Each round white ear of a toy robot has a yellow centre. Design that centre; 40,000 are needed a year. Datum: the middle of the recess floor in the ear, with z outward.
- Recess: 20.4 across, 1.1 deep.
- Three white bars rise 0.8 from its floor and must show through the yellow. Each is 1.9 × 10.1, set square to a radius at 5.8 from the centre, 120° apart, forming a triangle.
- A hole in the ear's centre must stay visible.
- Three holes, 1.4 across, pass through the 1.3 mm floor at radius 4.6, in line with the triangle's corners. Behind the floor is a hollow 1.9 deep.
- The ear is ABS, and its back is open until it goes on to the robot.
- A child's fingernail must not lift the part, and nothing may show on its front.

The colour change needs a separate piece, and holding it must leave no mark in front. It is moulded in yellow ABS, with three pegs on its back that pass through the ear's floor and are staked over with heat. Glue could creep out round the bars; staking uses no extra material and cannot be undone from outside.

The disc is 20.2 across and 1.1 thick, so it lies flush with 0.1 of gap all round. Its three slots, 2.1 × 10.3, clear the white bars by the same 0.1. The bars end 0.3 below the surface and read as inlays. A 1 mm hole keeps the centre open.

The pegs are 1.2 across at the root and slightly drafted. They are moulded straight and 3.5 long: the 2.2 that stand out behind the 1.3 floor hold 2.3 mm³, as much as a staked head. The program shows them after staking. Their staked heads, 2.2 across and 0.6 high, cover the 1.4 holes and stay well within the 1.9 hollow. A 0.3 chamfer on the back edge leads the disc into its recess.

On a plain back the pegs could leave sink marks in front: they are 1.2 thick on a wall of 1.1, where about 0.6 of the wall, or 0.66, is the usual limit. So each peg has a groove round its foot in the disc's back, 0.5 wide and 0.4 deep, which leaves 0.7 of wall in front of it. The largest ball that fits into the plastic there shrinks from 1.43 to 1.21 across, about what a 0.66 rib gives.

CAD program (build123d, mm):

```python
"""Ear face."""

import functools
import math
from build123d import *

DRAFT, FINE_DRAFT, SHUT_OFF = 1, 0.5, 3  # walls; bosses and ribs; edges along which the two halves of a mould shut
LEAN, FINE_LEAN, SHUT_OFF_LEAN = (math.tan(math.radians(angle)) for angle in (DRAFT, FINE_DRAFT, SHUT_OFF))
LEAD_IN = 0.3
EAR_HIGH = 4.3
EAR_FACE_D = 20.2
EAR_FACE_THICK = 1.1
EAR_BAR = (2.1, 10.3)
EAR_BAR_R = 5.8
EAR_ROOM_HIGH = 1.9
EAR_RECESS = EAR_HIGH - EAR_FACE_THICK
PEG_R, PEG_D, PEG_HEAD = 4.6, 1.2, (2.2, 0.6)  # heat-staked pegs behind an ear's face
PEG_GROOVE = (0.5, 0.4)  # round each peg's foot: wide, deep
PEG_LONG = EAR_RECESS - EAR_ROOM_HIGH
UP = (Align.CENTER, Align.CENTER, Align.MIN)
DOWN = (Align.CENTER, Align.CENTER, Align.MAX)


def ear_face_blank(peg_long):
    """An ear's face with three straight pegs on its back."""
    with BuildPart() as face:
        Cylinder(EAR_FACE_D / 2, EAR_FACE_THICK, align=UP)
        chamfer(face.edges().sort_by(Axis.Z)[0], LEAD_IN)
        with BuildSketch():
            Circle(0.5)
            with PolarLocations(EAR_BAR_R, 3, -90):
                Rectangle(*EAR_BAR)
        extrude(amount=EAR_FACE_THICK, mode=Mode.SUBTRACT)
        # Grooves round the pegs' feet, which keep sink marks off the front
        with BuildSketch():
            with PolarLocations(PEG_R, 3, 90):
                Circle(PEG_D / 2 + PEG_GROOVE[0])
                Circle(PEG_D / 2, mode=Mode.SUBTRACT)
        extrude(amount=PEG_GROOVE[1], mode=Mode.SUBTRACT)
        with PolarLocations(PEG_R, 3, 90):
            Cone(PEG_D / 2 - peg_long * FINE_LEAN, PEG_D / 2, peg_long, align=DOWN)
    return face.part


@functools.cache
def make_ear_face():
    """The face as staked into its ear; it is moulded with straight pegs, 3.5 long."""
    with BuildPart() as face:
        add(ear_face_blank(PEG_LONG))
        with Locations((0, 0, -PEG_LONG)):
            with PolarLocations(PEG_R, 3, 90):
                Cylinder(PEG_HEAD[0] / 2, PEG_HEAD[1], align=DOWN)
    return face.part


result = make_ear_face()
```
